An optical encoder needs its disc chamber closed against dust and its light source held over the track. Heights are from the top of the housing's plate, which is 61 mm in diameter.

- Housing: a raised rim, 56.1 mm outside and 1 mm high, is there to centre the part.
- Glass disc: 42 mm across, turning, top face at 5.0.
- Circuit board: 57.2 mm across, from 6.0 to 7.2, resting on the housing's own posts. Its screws mustn't load your part. We can slot it from one edge where you need to pass.
- Light source: a can 4.7 mm in diameter and 4.7 mm long under its rim, which is 5.4 mm in diameter. It shines down, 18 mm from the axis, with its lens 0.6 mm above the disc.
- Cover: inside face at 12.2.

Stray light spoils the signal. Air reaches about 100 °C. We make 10,000 encoders yearly.

Closing the chamber and holding the lamp can be one moulding, with the circuit board as most of the lid. Black PBT with 30% glass stops stray light and stays stiff at 100 °C.

The ring is 60.6 mm outside and 7.2 mm high, level with the board's top. Its 56.2 mm lower bore centres on the housing's rim. Above that a 57.6 mm bore surrounds the board. The ledge between them stops at 5.9, so it sits 0.1 mm under the board and takes no screw load. Neither rim nor board holds the ring down, so its foot is bonded to the housing's plate, with the arm in line with the board's slot.

An arm 10 mm wide reaches inward through the board's slot. It is 1.6 mm thick and clears the disc by 0.6 mm. A boss on it, 7.4 mm in diameter, rises to 10.3: the can's rim rests there, which puts the lens 0.6 mm over the disc. The hole is 4.8 mm, a close fit for bonding. All features draw along the axis, so a two-plate mould is enough.

The board's slot has to be 10.4 mm wide and end 13.3 mm from the axis. That leaves a slit of 0.2 mm round the arm, right over the disc and with no ledge below it. Left open, it would let in dust and stray light. A moulded lip under it could be only 0.3 mm thick, from the arm's underside at 5.6 to the ledge's height of 5.9. So once the board is screwed down, the slit is filled with a bead of black epoxy that doesn't sag and is rated for 100 °C. The bead sets after the screws are tight, so it passes none of their load to the ring. To take the board off again, the bead has to be cut.

CAD program (FreeCAD, mm):

```python
"""Dust ring. Closes the disc's chamber round the main board and holds the light source over the track. Its ledge stays just under the board, which rests on the housing's posts. Once the board is screwed down, black epoxy fills the slit between it and the arm.

z = 0 is the top of the housing's plate; DISC_H, BOARD_H and LED_H count from a face 4.8 mm below it."""

import math
import FreeCAD as App
import Part
from FreeCAD import Vector

DRAFT = 1
LEAD_IN = 0.5
MOULD_DRAFT = 0.6
HOUSING_H = 2.3
HOUSING_T = 2.5
HOUSING_RIM = (53.2, 56.1, 1)
HOUSING_TOP = HOUSING_H + HOUSING_T
DISC_T = 1
DISC_H = 8.8
TRACK_R = 18
BOARD_T = 1.2
BOARD_H = 10.8
LED_D = 4.7
LED_L = 4.7
LED_GAP = 0.6
LED_H = DISC_H + DISC_T + LED_GAP + LED_L
DUST_D, DUST_BORE, DUST_PLAY, HOLDER_W, HOLDER_R, HOLDER_T, HOLDER_BOSS_D = 60.6, 57.6, 0.1, 10, 13.5, 1.6, 7.4


def lean(height, angle=DRAFT):
    return height * math.tan(math.radians(angle))


def half_section(corners):
    """A face to revolve about Z, through corners (r, z)."""
    points = [Vector(r, 0, z) for r, z in corners]
    return Part.Face(Part.makePolygon(points + points[:1]))


ledge, top = BOARD_H - HOUSING_TOP - DUST_PLAY, BOARD_H + BOARD_T - HOUSING_TOP
pilot, bore, outside = (HOUSING_RIM[1] + DUST_PLAY) / 2, DUST_BORE / 2, DUST_D / 2
ring = half_section([(pilot + 0.3, 0), (outside, 0), (outside - lean(top), top), (bore, top), (bore, ledge), (pilot - lean(ledge, MOULD_DRAFT), ledge), (pilot, 0.3)]).revolve(Vector(0, 0, 0), Vector(0, 0, 1), 360)

arm = Part.makeBox(HOLDER_W, bore, HOLDER_T, Vector(-HOLDER_W / 2, -HOLDER_R - bore, top - HOLDER_T))
arm = arm.makeFillet(1, [e for e in arm.Edges if e.BoundBox.ZLength > HOLDER_T / 2])
arm = arm.common(Part.makeCylinder(bore + LEAD_IN, HOLDER_T, Vector(0, 0, top - HOLDER_T)))

boss_h = LED_H - HOUSING_TOP - top
boss = Part.makeCone(HOLDER_BOSS_D / 2, HOLDER_BOSS_D / 2 - lean(boss_h), boss_h, Vector(0, -TRACK_R, top))
hole = Part.makeCylinder(LED_D / 2 + 0.05, LED_H, Vector(0, -TRACK_R, 0))

result = ring.fuse(arm).fuse(boss).cut(hole).removeSplitter()
Part.show(result)
```
